Inside a robot's base, three cable sockets must stand upright so that plugs can be pushed in from the rear with one hand, with up to 15 N. Measure from the point on the floor midway between two M3 screws, which come up through the floor 10 mm to each side. The sockets snap into 1.5 mm sheet whose front face stands 7 mm behind that point. Two need windows of 20 x 8 mm, centred 13 mm to each side and 54 mm up; one needs 17 x 11 mm, on the centreline and 11 mm up. Two loose motor leads, 2.8 mm thick, pass front to rear 26 mm from the centreline, 11 mm up on the right and 38 mm up on the left. The housing is 63 mm wide and 85.5 mm high inside. Yearly need: 300.

The sockets fix the sheet at 1.5 mm, and one bend joins their wall to a foot. Galvanised steel, laser-cut and bent, needs no further coating indoors.

The wall is T-shaped. Its head is 52 mm wide, to hold the two upper windows with 6 mm between them and 3 mm at each end. The stem below is only 36 mm wide, so the motor leads pass beside it. The head begins 46 mm above the floor, over the higher lead.

The weakest section is beside the lower window, where 19 mm of width is left. A push of 15 N acting 48.5 mm higher gives 728 N mm on 7.1 mm³, or 102 MPa, which this sheet bears.

The screws come from below, and a loose nut inside the housing would be hard to hold, so the foot has two 4.2 mm holes for M3 clinch nuts. They end 3.9 mm before the bend, which keeps them round.

The lower window is nearer to the bend, and an edge needs 3 mm, twice the sheet, to stay flat. With an inside radius of 1.5 mm, the window would begin only 2.5 mm above the bend, and bending could bulge its lower edge and spoil the socket's seat. The bend's inside radius is therefore 1 mm, which leaves 3 mm and which this soft sheet takes without cracking.

CAD program (FreeCAD, mm):

```python
"""Connector bracket. Rear is +y and up is +z; the brief's point on the floor is at (0, 32, 8)."""

import math

import FreeCAD as App
import Part
from FreeCAD import Vector

CLINCH_D = 4.2
SHEET_T, BEND_R = 1.5, 1  # the bend ends 3 below the lower window, twice the sheet
FOOT_T = 8
JUNCTION_W, JUNCTION_H, JUNCTION_Y, JUNCTION_FOOT, JUNCTION_STEM, JUNCTION_STEM_Z = 52, 62, 39, 13, 36, 54
JUNCTION_SCREWS = [(-10, 32), (10, 32)]
PANEL_A, PANEL_B, PANEL_POWER = dict(w=18, t=6, at=(-13, 62)), dict(w=18, t=6, at=(13, 62)), dict(w=15, t=9, at=(0, 19))
PANELS = (PANEL_A, PANEL_B, PANEL_POWER)


def slab(x0, x1, y0, y1, z0, z1):
    return Part.makeBox(x1 - x0, y1 - y0, z1 - z0, Vector(x0, y0, z0))


def folded(x, y0, y1, z0, z1):
    """The section of bent sheet, from the foot's free end at y0 to the top at z1."""
    inner, outer = BEND_R, BEND_R + SHEET_T
    cy, cz = y1 - outer, z0 + outer

    def bend(r):
        d = r * math.sqrt(0.5)
        return Part.Arc(Vector(x, cy, cz - r), Vector(x, cy + d, cz - d), Vector(x, cy + r, cz)).toShape()

    def line(a, b):
        return Part.LineSegment(Vector(x, *a), Vector(x, *b)).toShape()

    return Part.Face(Part.Wire([
        line((y0, z0), (cy, z0)),
        bend(outer),
        line((y1, cz), (y1, z1)),
        line((y1, z1), (y1 - SHEET_T, z1)),
        line((y1 - SHEET_T, z1), (y1 - SHEET_T, cz)),
        bend(inner),
        line((cy, z0 + SHEET_T), (y0, z0 + SHEET_T)),
        line((y0, z0 + SHEET_T), (y0, z0)),
    ]))


def panel_window(panel):
    return panel["w"] + 2, panel["t"] + 2


top = FOOT_T + JUNCTION_H
section = folded(-JUNCTION_STEM / 2, JUNCTION_Y - JUNCTION_FOOT, JUNCTION_Y + SHEET_T, FOOT_T, top)
bracket = section.extrude(Vector(JUNCTION_STEM, 0, 0))
bracket = bracket.fuse(slab(-JUNCTION_W / 2, JUNCTION_W / 2, JUNCTION_Y, JUNCTION_Y + SHEET_T, JUNCTION_STEM_Z, top)).removeSplitter()
for panel in PANELS:
    (x, z), (w, h) = panel["at"], panel_window(panel)
    bracket = bracket.cut(slab(x - w / 2, x + w / 2, JUNCTION_Y, JUNCTION_Y + SHEET_T, z - h / 2, z + h / 2))
for x, y in JUNCTION_SCREWS:
    bracket = bracket.cut(Part.makeCylinder(CLINCH_D / 2, SHEET_T, Vector(x, y, FOOT_T)))

result = bracket.removeSplitter()
Part.show(result)
```
